A pipe crawler runs on this wheel in small pipes, and it stays on its hub when a larger wheel is fitted outside it. The hub's flange face is the datum: a 41.9 mm spigot stands 9 mm inboard of it, and four M5 threads lie on a 54 mm circle. A rubber tyre, 126 mm bore, 147 outside and 21 wide, is to be carried with its outer edge 1.5 mm inboard of the datum. Nothing may stand outboard of the datum beyond the hub. Inboard, a fixed bearing carrier up to 40 mm across lies inside the wheel, and screw heads on the body begin 31 mm from the datum. The wheel passes up to 15 N m and may carry the whole machine, 225 N, in dirty water. Yearly need: 480.

The wheel has to reach back over a fixed carrier while it bolts to a face outboard of it. That makes it a dish, open toward the body. It is round throughout, so it is turned from 6061-T6, then drilled and anodised against the water.

The web is 3 mm thick and lies against the hub's flange; a 42 mm bore centres it on the spigot. Four 5.5 mm holes take screws from inside the dish. At peak torque they share 15 / 0.027 = 556 N, which their clamping carries by friction.

The rim is 25 mm deep and so stops 6 mm short of the body's screw heads. Its wall thins from about 5.5 mm at the web to 2.5 near the open edge. A lip 134 mm across and 2.5 wide locates the tyre and backs it on the inboard side. The other end has a 1.5 mm chamfer, over which the tyre slides on. Its bore is 0.1 mm wider than the seat, so it is glued there, which keeps it from turning and from creeping off outboard. At peak torque the joint carries 15 / 0.063 = 238 N on about 8300 mm², or 0.03 MPa.

CAD program (build123d, mm):

```python
"""Inner wheel. The wheel for small pipes; it stays on under the large one. Origin on its lip's inboard face; z points outboard, and the hub's flange face lies at z = 25."""

import math
from build123d import *

UP = (0, 0, 1)
CLEARANCE = {2: 2.4, 2.5: 2.9, 3: 3.4, 4: 4.5, 5: 5.5, 6: 6.6, 8: 9}  # ISO 273 medium
LEAD_IN = 0.5  # chamfer on spigots, seats and shaft ends
HUB_START = 104
HUB_SPIGOT_D = 42
HUB_FLANGES = ((66, 107, 115), (78, 139, 149))
INNER_WHEEL_X = 82
INNER_WHEEL_D = 134
INNER_SEAT_D = 126
INNER_LIP = 2.5
INNER_PCD = 54


def facing(point, out, x_dir=None):
    """The place at a point whose z points along out."""
    return Plane(point, x_dir=x_dir, z_dir=out).location


def at(points, out):
    return Locations(*[facing(point, out) for point in points])


def ring_of(pcd, count, start=0):
    return [(pcd / 2 * math.cos(math.radians(start + 360 * k / count)), pcd / 2 * math.sin(math.radians(start + 360 * k / count))) for k in range(count)]


def half_section(*corners):
    """A turned piece's section from its corners: (diameter, z), with a third number for a chamfer or, negative, a radius."""
    with BuildSketch(Plane.XZ) as section:
        Polygon(*[(d / 2, z) for d, z, *_ in corners], align=None)
        for d, z, *edge in corners:
            if edge:
                corner = section.vertices().sort_by_distance((d / 2, z, 0))[0]
                chamfer(corner, edge[0]) if edge[0] > 0 else fillet(corner, -edge[0])
    return section.sketch


def plain_holes(points, out, d, depth):
    with at(points, out):
        Hole(d / 2, depth)


web, end = HUB_START - INNER_WHEEL_X, HUB_FLANGES[0][1] - INNER_WHEEL_X
with BuildPart() as wheel:
    revolve(half_section((INNER_WHEEL_D - 6, 0), (INNER_WHEEL_D, 0, LEAD_IN), (INNER_WHEEL_D, INNER_LIP), (INNER_SEAT_D - 0.1, INNER_LIP), (INNER_SEAT_D - 0.1, end, 1.5),
                         (HUB_SPIGOT_D, end, LEAD_IN), (HUB_SPIGOT_D, web), (INNER_SEAT_D - 11, web, -2), (INNER_SEAT_D - 5, 4)), Axis.Z)
    plain_holes([(x, y, end) for x, y in ring_of(INNER_PCD, 4)], UP, CLEARANCE[5], end - web)

result = wheel.part
```
